The blower of a robot vacuum lets its air out through the top of a plastic housing, and the outlet needs something behind it that takes the edge off the noise and keeps dropped bits out of the blower room. The outlet is a row of 15 slots with round ends, each 4 × 20 mm overall, at a pitch of 7 mm, so the field is 102 × 20 mm. Measured from the middle of that field, the flat underside is free for 60 mm to each side, 26 mm forward and 18 mm back, and 20 mm downward. About 13 litres of filtered, slightly warm air pass each second. We build 100 robots a year, with one outlet each.

Air must pass through the piece, so it is open-cell foam. The slots have about 1,150 mm² of open area, so 13 l/s leaves them at roughly 11 m/s; the foam has to cover all of them or the air takes the bare ones.

I make it a plain pad of 116 × 34 × 10 mm. That overlaps the slot field by 7 mm on every side, and this rim is where it is glued to the housing, so no glue gets into the air's way. It keeps 2 mm from the limits at the sides and 1 mm at the rear.

The 10 mm thickness is a compromise: more would quieten the outlet further but hold back more air. The noise and the pressure loss are both to be tested. The pad is cut from sheet by laser, with 4 mm corners.

The model, in build123d:

```python
"""Exhaust foam. The origin is the middle of its lower face; the upper face, at z = 10, lies against the housing's underside."""

import math
from build123d import *

ADD = Mode.ADD
PLAN = Plane.XY


def outline(corners, plane=Plane.XY):
    """A closed sketch through corners (u, v) or (u, v, corner radius)."""
    points, edges, ends = [Vector(c[0], c[1]) for c in corners], [], []
    for k, point in enumerate(points):
        back, on = (points[k - 1] - point).normalized(), (points[(k + 1) % len(points)] - point).normalized()
        radius, half = corners[k][2] if len(corners[k]) > 2 else 0, math.radians(back.get_angle(on)) / 2
        leg = radius / math.tan(half)
        ends.append((point + back * leg, radius and point + (back + on).normalized() * (radius / math.sin(half) - radius), point + on * leg))
    for k, (start, middle, end) in enumerate(ends):
        if middle:
            edges.append(Edge.make_three_point_arc(start, middle, end))
        if (ends[(k + 1) % len(ends)][0] - end).length > 1e-5:
            edges.append(Edge.make_line(end, ends[(k + 1) % len(ends)][0]))
    return plane * Face(Wire(edges))


def rectangle(u, v, radius=0):
    return [(u[0], v[0], radius), (u[1], v[0], radius), (u[1], v[1], radius), (u[0], v[1], radius)]


def prism(corners, plane, start, end, mode=ADD):
    extrude(outline(corners, plane.offset(start)), amount=end - start, dir=plane.z_dir, mode=mode)


with BuildPart() as foam:
    prism(rectangle((-58, 58), (-17, 17), 4), PLAN, 0, 10)

result = foam.part
```
